Please draw the guard that closes the outlet of a small ducted propeller under a pool robot. It must let the jet out, keep large debris from the blades and come off for cleaning.

Datum is the shaft axis at the duct's rear face; distances forward are positive. The duct is 80 across outside and 75.6 inside at that face, closing to 74.8 at +37. Inside it stand three bosses, 5.6 wide, with flat ends at +9 and 1.8 mm pilots on a 67 mm circle at 90, 210 and 330 degrees. The propeller is 58 across and fills 0 to +18. Aft there is 30 mm of room.

Assume a 20 N push by a finger on the middle. The jet's own force is under 3 N. Sun, chlorine and salt. Two go on each robot, so 40,000 a year.

One ASA moulding does three jobs. A thin liner reaches 26 mm into the duct with 0.15 to 0.2 mm of clearance and centres the guard. Notches in it pass the duct's bosses, so it fits at the right angle. Outside, a ring 12 mm long continues the duct's shape and closes in to a 61 mm outlet.

Three spokes, 3.6 mm wide and 4.4 mm deep, meet in a rounded star. They end 6.6 mm aft of the propeller's hub. With 20 N on the middle, each root carries 6.7 N x 34 mm over about 11 mm³, or 20 MPa, which ASA bears. Three spokes alone would leave the jet open, but they wouldn't keep a finger out: the gaps between them would pass about 25 mm, and the blades turn 15 mm ahead of the spokes' aft faces. People swim in the pool, so three concentric rings cross the spokes, 1.6 mm wide and as deep as the spokes, on 22, 35.5 and 49 mm circles. They leave gaps of at most 5.4 mm, too narrow for a finger, and cover about a sixth of the outlet; with the spokes, seven tenths of it stays open. Bits of leaf that come through the propeller can catch on the rings, and the guard comes off to clear them.

The spokes lie between the screws. Three 2.2 x 16 mm screws sink into the ring and pass through posts that stand on the bosses at +9. The posts clear the propeller's tips by 1.8 mm.

CAD program (build123d, mm):

```python
"""Rear guard."""

import math
from build123d import *

X, Y, Z = Vector(1, 0, 0), Vector(0, 1, 0), Vector(0, 0, 1)
DRAFT, RIB_DRAFT = 1.0, 0.6
DUCT_R = 42
GUARD_PCD = 67
GUARD_L = 12
GUARD_BOSS = 9
LINER_L = 26
PROP_D = 58
GUARD_SCREWS = (90, 210, 330)
SPOKES = (30, 150, 270)
GUARD_RINGS = (22, 35.5, 49)  # middle diameters; no gap passes more than 5.4 mm


def lean(length, draft=DRAFT):
    return length * math.tan(math.radians(draft))


def cone(at, d, length, way=Z, draft=RIB_DRAFT):
    """d across at the start, and widening along its way by the draft."""
    return Solid.make_cone(d / 2, d / 2 + lean(length, draft), length, Plane(at, z_dir=way))


def plane(at, way):
    """Across the way, with its x along x, or along y if the way is x."""
    return Plane(at, x_dir=Y if abs(Vector(way).X) > 0.9 else X, z_dir=way)


def rounded(where, w, h, r):
    wire = Wire.make_rect(w, h)
    return where * (wire.fillet_2d(min(r, w / 2 - 0.05, h / 2 - 0.05), wire.vertices()) if r > 0 else wire)


def taper(at, w, h, r, length, way=Z, draft=RIB_DRAFT):
    """A rounded bar, w by h at the start, that widens along its way by the draft."""
    g, start = lean(length, draft), plane(at, way)
    return Solid.make_loft([rounded(start, w, h, r), rounded(start.offset(length), w + 2 * g, h + 2 * g, max(r + g, 0.2) if r else 0)], ruled=True)


def clipped(shapes, room):
    return [s for shape in shapes for s in (shape & room).solids()]


def lathe(points, axis=Axis.Z):
    """A solid of revolution from its half section (radius, place along the axis)."""
    with BuildPart() as part:
        with BuildSketch(Plane.XZ if axis == Axis.Z else Plane.XY):
            Polygon(*points, align=None)
        revolve(axis=axis)
    return part.part


def around(radius, angles, y=0.0):
    return [Vector(radius * math.cos(math.radians(a)), y, radius * math.sin(math.radians(a))) for a in angles]


r, lip, pcd = DUCT_R - 2, PROP_D / 2 + 1.5, GUARD_PCD / 2
with BuildPart() as skin_of_ring:
    with BuildSketch():
        with BuildLine():
            Polyline((lip + 1.5, -GUARD_L), (0, -GUARD_L), (0, 0), (r, 0))
            Bezier((r, 0), (r - 0.5, -6), (r - 4, -GUARD_L), (lip + 1.5, -GUARD_L))
        make_face()
    revolve(axis=Axis.Y)
with BuildPart() as part:
    add(skin_of_ring.part)
    add(lathe([(0, 0), (37.65, 0), (37.3, LINER_L), (0, LINER_L)], Axis.Y))  # the liner centres it in the duct
    add(lathe([(0, -GUARD_L), (lip + 0.8, -GUARD_L), (lip, 1 - GUARD_L), (lip + 0.2, -8.6), (34, -7.5), (35.6, -4), (35.95, LINER_L), (0, LINER_L)], Axis.Y), mode=Mode.SUBTRACT)
    add([Rot(0, -a, 0) * taper((36, GUARD_BOSS, 0), 6, 6.2, 0, LINER_L, Y) for a in GUARD_SCREWS], mode=Mode.SUBTRACT)
    with BuildSketch(Plane.XZ.offset(GUARD_L - 1)) as star:
        for a in SPOKES:
            Rectangle(36.4, 3.6, rotation=a, align=(Align.MIN, Align.CENTER))
        fillet([v for v in star.vertices() if Vector(v.X, v.Y).length < 5], 18)
    spokes = extrude(amount=-4.4, taper=2, mode=Mode.PRIVATE)
    add(clipped([spokes, *(cone(at, 8, GUARD_L - 1.2, -Y) for at in around(pcd, GUARD_SCREWS, -0.4))], skin_of_ring.part))
    # rings across the spokes, as deep and drafted the same way, keep fingers off the blades
    add([lathe([(d / 2 - 0.8, 1 - GUARD_L), (d / 2 + 0.8, 1 - GUARD_L), (d / 2 + 0.65, 5.4 - GUARD_L), (d / 2 - 0.65, 5.4 - GUARD_L)], Axis.Y) for d in GUARD_RINGS])
    add([cone(at, 5.4, GUARD_BOSS + 1, -Y) for at in around(pcd, GUARD_SCREWS, GUARD_BOSS)])
    add([cone(at, 5.2, GUARD_L, -Y) for at in around(pcd, GUARD_SCREWS, -2)] + [cone(at, 2.45, GUARD_BOSS + 3, Y) for at in around(pcd, GUARD_SCREWS, -2.5)], mode=Mode.SUBTRACT)

result = part.part
```
